- The running surface of a shuttle's rail wheel.
- Core: cast iron, 110 in diameter and 60 wide with 0.5 mm edge chamfers. It has three grooves, 3 wide and 1 deep, at the middle and 18 either side, and is phosphated and primed.
- Rail: painted steel, 70 wide with 8 mm corner radii. Its top lies 62.5 below the axle.
- Load 4.9 kN; speed 1 m/s; drive or brake force up to 3,140 N.
- Must grip well, run quietly and not mark the rail. Indoors, some dust.
- 160 a year; only a simple mould is affordable.

Grip and quiet running call for an elastomer, and the load for a tough one, so the tyre is TPU moulded straight onto the core. That needs one simple mould and no fitting work.

The axle's height sets the outside diameter at 125, which leaves a wall of 7.5. The tyre is as wide as the core, 60, and so covers the rail's 54 mm flat.

The material fills the core's three grooves and forms ribs that stop it creeping sideways. The bond carries the drive: 3,140 N at the tread is 3,140 × 62.5 / 55 = 3,570 N at the core's rim, which over π × 110 × 60 mm² averages only 0.17 MPa. Most of it passes close to the rail, though. If 20 mm of the rim took it all, that would be 3,570 / (20 × 60) = 3.0 MPa, which a sound bond to primed iron still holds. The outer edges have 1.5 mm chamfers.

The model, in build123d:

```python
"""Wheel tyre."""

from build123d import *

LEAD_IN = 1
TREAD_D, TREAD_W, CORE_D = 125, 60, 110
KEYING_ZS, KEYING_W, KEYING_D = (-18, 0, 18), 3, CORE_D - 2  # the tyre is moulded onto its core and into these grooves


def outside(d, z0, z1, edge=LEAD_IN):
    """Radius and height along a chamfered diameter."""
    return [(d / 2 - edge, z0), (d / 2, z0 + edge), (d / 2, z1 - edge), (d / 2 - edge, z1)]


def turn(outer, inner=()):
    """Revolves the half section between two profiles about Z."""
    back = list(inner)[::-1] or [(0, outer[-1][1]), (0, outer[0][1])]
    with BuildSketch(Plane.XZ) as half:
        Polygon(*outer, *back, align=None)
    revolve(half.sketch, Axis.Z)


def about(size, middle=0):
    return middle - size / 2, middle + size / 2


rim = outside(CORE_D, *about(TREAD_W), 0.5)
ribs = [(d / 2, z + s * KEYING_W / 2) for z in KEYING_ZS for d, s in ((CORE_D, -1), (KEYING_D, -1), (KEYING_D, 1), (CORE_D, 1))]
with BuildPart() as ring:
    turn(outside(TREAD_D, *about(TREAD_W), 1.5), [*rim[:2], *ribs, *rim[2:]])

result = ring.part
```
